The underside of a robot's elbow hub is open, so that a long key can reach the screws of its reducer. Once they are tight, the opening must be closed against dust and fingers. It is a 140 mm bore with a recess around it, 168 mm across and 3 mm deep, which holds four M4 threads on a 154 mm circle at 45° to the arm. Nothing presses on the closure, and no grease stands behind it. 100 a year are wanted.

A flat disc does the job. I laser-cut it from 2 mm DC01 sheet and paint it.

The diameter is 167 mm, which leaves 0.5 mm all round in the recess for paint and for the cut edge. It rests on a ledge 13 mm wide around the bore. At 2 mm thick it lies 1 mm inside the hub's rim, so its edge is protected when the arm is set down on a bench. Only the rounded M4 screw heads stand out, by about 1 mm.

The four holes are 4.5 mm for M4 and keep 4 mm of sheet to the edge. They are evenly spaced, so the lid fits in any of four positions and either way up.

The model, in FreeCAD:

```python
"""Hub lid."""

import math

import FreeCAD as App
import Part
from FreeCAD import Vector

CLEAR = {3: 3.4, 4: 4.5, 5: 5.5, 6: 6.6, 8: 9, 10: 11, 12: 13.5, 16: 17.5}
SHEET_T = 2
LID_D = 168
LID_PCD = 154


def ring(pcd, count, z=0, start=0):
    """Points on a bolt circle."""
    angles = [math.radians(start + 360 * k / count) for k in range(count)]
    return [Vector(pcd / 2 * math.cos(a), pcd / 2 * math.sin(a), z) for a in angles]


def corners(pcd, z=0):
    return ring(pcd, 4, z, 45)


lid = Part.makeCylinder((LID_D - 1) / 2, SHEET_T)
holes = [Part.makeCylinder(CLEAR[4] / 2, SHEET_T, p) for p in corners(LID_PCD)]
lid = lid.cut(holes)

result = lid
Part.show(result)
```
